Four of these hold a liquid tub up against its lid on a spraying drone. They are worked by finger in the field, without tools, and must not open in flight. Datum: the pivot, a 2.5 mm pin on top of the lid; "out" is away from the tub.

- Lid: carries the pin in a knuckle 11.4 mm long and 5.2 mm across. Its edge is 3.6 mm out, in a recess 24.6 mm wide. Its top is 2.9 mm below the pivot.
- Tub: a flat rim whose edge is 3 mm out. When shut, its underside is 11.4 mm below the pivot, with the gasket squeezed. The tub's wall, just under the rim, is 2.1 mm inboard of the pivot.
- Swing: 60 degrees outward, and it should stay within that.
- Load: gasket and full tub put 20 N on each, and 28 N in a 3 g landing.
- Splashed with dilute farm liquids.
- 160 a year.

The tub's own weight should keep the latch shut. The rim therefore rests on the nose between 0 and 3 mm outboard of the pivot, where a downward load swings the nose further in until the latch meets the lid's edge.

I print it in PA12, with the whole profile running through its 24 mm length. A 12 mm gap in the middle clears the knuckle and leaves two 6 mm ears on the pin, in 2.7 mm holes.

The nose reaches 1.5 mm past the pivot and slopes down by 1.9 mm, which leads it under the rim. The slope is too steep to lift the rim by finger: at a friction of 0.25, raising 20 N would take about 100 N at the tab. So one hand must push the tub up into the gasket, 0.4 mm past its shut height, while a finger of the other closes the latch. The wall is 2.4 mm thick. At 28 N, acting up to 4.8 mm from its middle, it sees some 6 MPa of bending, low enough to limit creep.

A tab at the bottom stands out 1 mm for the finger. A heel on top meets the lid at 60 degrees.

The part in build123d (millimetres):

```python
"""Tub latch. Swings about X, outward to +Y. Its nose holds the tub's rim up against the gasket and goes past centre, so that the load holds it shut."""

from math import cos, radians, sin
from build123d import *

TUB_Z = 33
TUB_H = 117
TUB_WALL = 1.5
LID_Z = 157
LID_PLAY = 0.6
LATCH_L = 24
LATCH_T = 2.4
LATCH_EAR = 6
LATCH_PLAY = 0.3
LATCH_OPEN = 60
LATCH_INSET, KNUCKLE_D, LATCH_PIN, LATCH_NOSE, LATCH_TAB = 3, 5.2, 2.5, (1.5, 1.9), 7
LATCH_RISE = KNUCKLE_D / 2 + LATCH_PLAY


def on_arm(angle, along, across=0):
    """A point turned about the origin by an angle in degrees."""
    a = radians(angle)
    return along * cos(a) - across * sin(a), along * sin(a) + across * cos(a)


inner, hook = LATCH_INSET + LID_PLAY, TUB_Z + TUB_H - TUB_WALL - LID_Z - LATCH_RISE
outer, under, r = inner + LATCH_T, hook - LATCH_T - 0.4, KNUCKLE_D / 2
heel = [on_arm(-LATCH_OPEN, y, z - LATCH_RISE) for y, z in ((-3.5, 1.4), (-3.5, 0), (-1, 0), (0, 1))]  # lies on the lid when the latch is open
with BuildPart() as latch:
    with BuildSketch(Plane.YZ):
        Polygon((0, -r), (inner, -r), (inner, hook), (0, hook), (-LATCH_NOSE[0], hook - LATCH_NOSE[1]), (-LATCH_NOSE[0], under), (inner, under),
                (inner + 1.5, hook - LATCH_TAB), (outer + 1, hook - LATCH_TAB), (outer, under + 1), (outer, -r + 0.5), (outer - 1.5, 0.4), (r / 2, r - 0.4), align=None)
        Circle(r)
        Polygon(*heel, (0, r - 0.2), align=None)
        Circle(LATCH_PIN / 2 + 0.1, mode=Mode.SUBTRACT)
    extrude(amount=LATCH_L / 2, both=True)
    with Locations((0, r + LATCH_PLAY, 0)):
        Box(LATCH_L - 2 * LATCH_EAR, 2 * KNUCKLE_D, 2 * KNUCKLE_D, align=(Align.CENTER, Align.MAX, Align.CENTER), mode=Mode.SUBTRACT)

result = latch.part
```
